Inside a pocket quadcopter, one piece separates the stowed propellers from the electronics and closes the arm hinges. Datum: body centre, ground at z 0, nose toward -y; mm.

- Propellers and battery reach z 22.5 below it.
- Outer shell: inside 33 x 142 at z 23.8; four 3.6 bosses reach down to z 17 on the hinge axes, x ±12.6, y ±66.
- Hinge posts: 4 mm journals ending at z 15.8. O-rings of 1 mm cord lie on the arms at z 13.2 and need a light squeeze.
- Lower frame: walls end at z 8.7, inner faces at x ±6.
- Flight board: grommets of 3.1 bore at x ±10.5, y 0 and 36; screw heads at z 27.2.
- Video board: underside z 25.8, screws at (9.5, -31.5) and (-9.5, -52.5).
- Two battery contacts: screwed at x ±2.5, y 42.4, z 20.7; 3 N each.
- Camera: 3 mm trunnions at y -67, z 6.3. Its 1.8 mm stop pins must meet a stop when it looks straight down, where they stand at y -65.6, z 10.2.
- Battery: 11.7 wide, 76.2 long, with a 1.4 wide key that stands 1 out of its nose end at x 2.5.
- Detent springs: strips across the body at y ±58.9, top edges at z 9.6, to be held down.
- Motor leads, plugs already fitted, rise at x ±7.8, y ±67.3.
- Other leads rise too: flow sensor at (0, 66) and status lamp at (3.8, -50.5), both with plugs on; camera ribbon at (0, -58.2); power leads at x ±2.5, y 52.3.
- On top: a 3 mm nose lamp at x 0, z 25.8, its flange at y -64.4; a 1.13 mm antenna lead, clipped at (-14.7, -12); a memory card at y -38, which a fingertip pushes in from the -x side.
- Yearly need: 50,000.

A 1 mm ABS plate at z 22.8 to 23.8 just clears the propellers, and everything else hangs from it or stands on it. It is moulded, with its features drawn up or down, so the tool needs no slide; only the 0.2 mm beads under the vents have to spring out of it.

Four sleeves reach down to the hinge posts. They end at z 14.1, which leaves 0.9 mm for the 1 mm O-ring cord and so squeezes it by 0.1 mm. The shell's bosses enter the sleeves from above, and the screws then clamp shell, deck and post in one line.

The motor and flow sensor leads arrive with their plugs on, so they can't be threaded through holes. Their 2.6 mm slots run out to the deck's ends, and the leads are laid in sideways. The status lamp's lead rises too far from the ends for a slot, so its plug, 4.05 x 3.1 mm, goes up through a 5 x 4 mm window.

Walls beside the battery land on the frame's walls. The battery contacts get a pedestal with a rib between them, which keeps them apart and stops them turning under the screw. The upper halves of the trunnion seats are cut in the nose walls, so fitting the deck also traps the camera.

The model, in CadQuery:

```python
"""Deck."""

from math import copysign, cos, radians, sin, tan
import cadquery as cq

LENGTH = 145
WIDTH = 36
CORNER_R = 5.5
SEAM = 6.3
WALL = 1.2
RIB = 1
SKIN_DRAFT, DRAFT = 1, 0.6
VENT_DRAFT = 5
ROOT_R, GATE_ROOM = 0.5, 0.7  # the radius at the roots of walls, and the room for a gate's vestige where pieces slide
BAY_TOP = 22.8
WINDOW_Z = 25.8
CARD_Y = -38
CARD_SCOOP = 12
SPINE_X, SPINE_TOP, SPINE_END = 6, 8.7, 58.6  # inner face, seam and end of the bays' back walls
SCOOP_R, VENT_Y, VENT_W, VENT_Z, BEAD_ZS = 6.5, 16, 7, 15, (10.8, 13)
STATUS_AT = (3.8, -50.5)
DECK_TOP, DECK_GAP = BAY_TOP + RIB, 0.15
ANTENNA_D = 1.13
ANTENNA_CLIP = (-14.7, -12)
LEAD_HOLE, LEAD_SLOT, TAIL_HOLE, RIBBON_Y = (7.8, 67.3), 2.6, (0, 66), -58.2
SMALL_PILOT = 1.1
SMALL_BOSS = 3.1
MAIN_CLEAR = 1.9
MAIN_BOSS = 3.6
HINGE_X = 12.6
HINGE_Y = 66
JOURNAL_D = 4
PLAY = 0.2
POST_TOP = 15.8
SLEEVE_D = 6.2
SLEEVE_Z = 14.1
SHELL_SEAT = 17
DETENT_H = 5.5
DETENT_Z = 4.1
CAMERA_W = 10
CAMERA_Y = -67
TILT = 90
TRUNNION_D = 3
STOP_D = 1.8
STOP_R = 4.2
STOP_ANGLE = -20
SIDE_GAP = 0.15
PACK_L = 76.2
PACK_KEY_X, PACK_KEY, PACK_KEY_L, PACK_KEY_GAP = 2.5, 1.4, 1, 0.3  # a rib on the nose end lets the pack in one way round only, and takes the gates
TERMINAL_X = 2.5
CONTACT_SCREW_Y = 42.4
CONTACT_Z = 20.7
CONTACT_FOOT = (4, 1.4)
CONTACT_TAG = 4.6
POWER_Y = 52.3
BOARD_Y = 18
MOUNTS = [(x, BOARD_Y + y) for y in (-18, 18) for x in (-10.5, 10.5)]
MOUNT_TOP = 27.2
VIDEO_Z = 25.8
VIDEO_SCREWS = [(9.5, -31.5), (-9.5, -52.5)]
NOSE_LAMP_Y, LED_D, GLUE = -64.4, 3, 0.06
CORNERS = {"FL": (1, -1), "FR": (-1, -1), "RL": (1, 1), "RR": (-1, 1)}
HINGES = [(sx * HINGE_X, sy * HINGE_Y) for sx, sy in CORNERS.values()]
FAR = 100  # a cut that runs right out of the piece


def lean(height, angle=DRAFT):
    return height * tan(radians(angle))


def polar(r, angle):
    return r * cos(radians(angle)), r * sin(radians(angle))


def drafted(sketch, z0, z1, draft):
    """A centred, symmetrical sketch, extruded so that it narrows from z0 to z1."""
    body = cq.Workplane("XY").placeSketch(sketch).extrude(abs(z1 - z0), taper=draft)
    if z1 < z0:
        body = body.rotate((0, 0, 0), (1, 0, 0), 180)
    return body.translate((0, 0, z0))


def pad(x0, x1, y0, y1, z0, z1, r=0, draft=DRAFT):
    """A rib, pad or pocket that narrows from z0 to z1."""
    sketch = cq.Sketch().rect(abs(x1 - x0), abs(y1 - y0))
    if r:
        sketch = sketch.vertices().fillet(r)
    return drafted(sketch, z0, z1, draft).translate(((x0 + x1) / 2, (y0 + y1) / 2, 0))


def boss(points, d, z0, z1, draft=DRAFT):
    """Round bosses or holes that narrow from z0 to z1."""
    body = drafted(cq.Sketch().circle(d / 2), z0, z1, draft).val()
    return cq.Workplane("XY").pushPoints(points).eachpoint(lambda at: body.moved(at), True)


def hole(points, d, z0, z1, lead=0.25, draft=0):
    """Holes from z0 to z1, with a lead-in at z0."""
    lead_in = boss(points, d + 2 * lead, z0, z0 + (1.2 if z1 > z0 else -1.2) * lead, 45)
    return boss(points, d, z0, z1, draft).add(lead_in)


def round_roots(body, z, x, y):
    """Rounds the roots of the walls that meet a floor or roof at z, within x and y of its middle."""
    return body.edges(cq.selectors.BoxSelector((-x, -y, z - 0.01), (x, y, z + 0.01))).fillet(ROOT_R)


def window_plane(y):
    return cq.Workplane("XZ", origin=(0, y, WINDOW_Z))


def pack_key(z0, z1, gap=0, end_gap=0):
    """The pack's key or, with gaps beside it and at its end, the slot for it"""
    half, reach = PACK_KEY / 2 + gap, PACK_KEY_L + end_gap
    return pad(PACK_KEY_X - half, PACK_KEY_X + half, -PACK_L / 2 - reach, -PACK_L / 2 + 0.5, z0, z1)


def deck_vents():
    """The finger scoop and two vents in the back wall of each bay. They widen upward, and are open through the deck."""
    spread = lean(DECK_TOP + 1 - VENT_Z, VENT_DRAFT)
    tool = pad(SPINE_X - 0.2 - spread, SPINE_X + 1.05 + spread, -SPINE_END, SPINE_END, DECK_TOP + 1, VENT_Z - 1, draft=VENT_DRAFT)
    openings = cq.Workplane("YZ").moveTo(0, BAY_TOP + 0.5).circle(SCOOP_R)
    for y in (-VENT_Y, VENT_Y):
        openings = openings.polyline([
            (y - VENT_W / 2, VENT_Z),
            (y + VENT_W / 2, VENT_Z),
            (y + VENT_W / 2 + 0.6, DECK_TOP + 2),
            (y - VENT_W / 2 - 0.6, DECK_TOP + 2),
        ]).close()
    return tool.intersect(openings.extrude(WIDTH / 2))


def make_deck():
    """The bays' ceiling and back walls. It closes the hinges and the camera's seats, and lifts off with the boards on it"""
    inset = WALL + lean(DECK_TOP - SEAM, SKIN_DRAFT) + DECK_GAP
    cheek, under = CAMERA_W / 2 + SIDE_GAP, BAY_TOP + 0.2
    ends = {-1: inset - LENGTH / 2, 1: LENGTH / 2 - inset + DECK_GAP - GATE_ROOM}  # the gate is at the tail
    deck = pad(-WIDTH / 2 + inset, WIDTH / 2 - inset, ends[-1], ends[1], BAY_TOP, DECK_TOP, r=CORNER_R - inset)
    for sx in (1, -1):
        deck = deck.union(pad(sx * (SPINE_X - 0.2), sx * (SPINE_X + 1.05), -SPINE_END, SPINE_END, under, SPINE_TOP))
        for sy in (1, -1):
            deck = deck.union(pad(sx * (SPINE_X - 0.2), sx * (SPINE_X + 1.05), sy * (SPINE_END - 1), sy * 60.2, under, DETENT_Z + DETENT_H + 0.05))  # holds the detent spring down
    deck = deck.union(pad(-SPINE_X - 0.3, SPINE_X + 0.3, -PACK_L / 2 - 1.25, -PACK_L / 2, under, SPINE_TOP))
    deck = deck.union(boss(HINGES, SLEEVE_D + 0.2, under, SLEEVE_Z))  # sleeves that sit on the hinge posts and squeeze the O-rings
    deck = round_roots(deck, BAY_TOP, HINGE_X + SLEEVE_D / 2 + 0.2, HINGE_Y + 1)
    for sx in (1, -1):
        for sy in (1, -1):
            deck = deck.union(pad(sx * (cheek - 0.05), sx * (cheek + 1.25), sy * SPINE_END, ends[sy] - sy * 0.1, under, 11.5))
        stop = CAMERA_Y + polar(STOP_R, STOP_ANGLE + TILT)[0] - STOP_D / 2  # the camera's stop when it looks down
        deck = deck.union(pad(sx * (cheek - 0.05), sx * (cheek + 1.25), ends[-1] + 0.1, stop + 0.12, under, SEAM + 0.05))
    deck = deck.cut(pack_key(SPINE_TOP - 1, BAY_TOP, PACK_KEY_GAP, GATE_ROOM))
    deck = deck.cut(cq.Workplane("YZ").moveTo(CAMERA_Y, SEAM).circle((TRUNNION_D + PLAY) / 2).extrude(cheek + 1.5, both=True))
    vents = deck_vents()
    deck = deck.cut(vents).cut(vents.mirror("YZ"))
    for y in (-VENT_Y, VENT_Y):  # two beads under each vent
        deck = deck.union(
            cq.Workplane("XZ", origin=(0, y, 0))
            .pushPoints([(sx * (SPINE_X + 0.65), z) for sx in (1, -1) for z in BEAD_ZS])
            .circle(0.95 / 2)
            .extrude(VENT_W / 2, both=True)
        )
    # the battery contacts' pedestal, with a rib that parts and clocks them
    half, y = TERMINAL_X + CONTACT_FOOT[0] / 2, CONTACT_SCREW_Y
    deck = deck.union(pad(-half, half, y - SMALL_BOSS / 2, y + SMALL_BOSS / 2, under, CONTACT_Z))
    deck = deck.union(pad(CONTACT_FOOT[0] - half, half - CONTACT_FOOT[0], y - SMALL_BOSS / 2, y + CONTACT_TAG, under, CONTACT_Z - 0.8))
    deck = deck.cut(hole([(sx * TERMINAL_X, y) for sx in (1, -1)], SMALL_PILOT, CONTACT_Z, DECK_TOP, 0.15))
    # the sleeves' bores
    deck = deck.cut(boss(HINGES, MAIN_BOSS + 0.4, DECK_TOP, SHELL_SEAT))
    deck = deck.cut(boss(HINGES, JOURNAL_D + PLAY, SLEEVE_Z, POST_TOP, 0))
    deck = deck.cut(boss(HINGES, MAIN_CLEAR, POST_TOP, SHELL_SEAT, 0))
    # posts for the boards, the antenna's clip and the nose lamp's cradle
    for side in (1, -1):
        x, y = ANTENNA_CLIP[0] + side * (ANTENNA_D / 2 - 0.05), ANTENNA_CLIP[1]
        deck = deck.union(pad(x, x + side * RIB, y - 2, y + 2, DECK_TOP, DECK_TOP + 1.3))
    for points, top in ((MOUNTS, MOUNT_TOP), (VIDEO_SCREWS, VIDEO_Z)):
        deck = deck.union(boss(points, SMALL_BOSS, DECK_TOP, top))
        deck = deck.cut(hole(points, SMALL_PILOT, top, BAY_TOP, 0.15))
    deck = deck.union(pad(-2.7, 2.7, NOSE_LAMP_Y - 3, NOSE_LAMP_Y - 1.05, DECK_TOP, WINDOW_Z))
    deck = deck.cut(window_plane(NOSE_LAMP_Y).circle((LED_D + GLUE) / 2).extrude(4))
    # slots from the ends, into which the plugged leads are laid; windows for the status lamp's plug, the ribbon and the power leads
    for x, y in [TAIL_HOLE, *((sx * LEAD_HOLE[0], sy * LEAD_HOLE[1]) for sx, sy in CORNERS.values())]:
        deck = deck.cut(pad(x - LEAD_SLOT / 2, x + LEAD_SLOT / 2, y - copysign(LEAD_SLOT / 2, y), copysign(FAR, y), DECK_TOP, BAY_TOP, 1.2))
    deck = deck.cut(pad(0.6, SPINE_X - 0.4, STATUS_AT[1] - 2, STATUS_AT[1] + 2, DECK_TOP, BAY_TOP, 0.6))
    deck = deck.cut(pad(-4, 4, RIBBON_Y - 1, RIBBON_Y + 1, DECK_TOP, BAY_TOP, 0.6))
    deck = deck.cut(pad(-4, 4, POWER_Y - 3.3, POWER_Y + 1.7, DECK_TOP, BAY_TOP, 0.6))
    deck = deck.cut(boss([(-WIDTH / 2 - 2, CARD_Y)], CARD_SCOOP, DECK_TOP, BAY_TOP))  # room for a fingertip at the memory card
    return deck


result = make_deck()
```
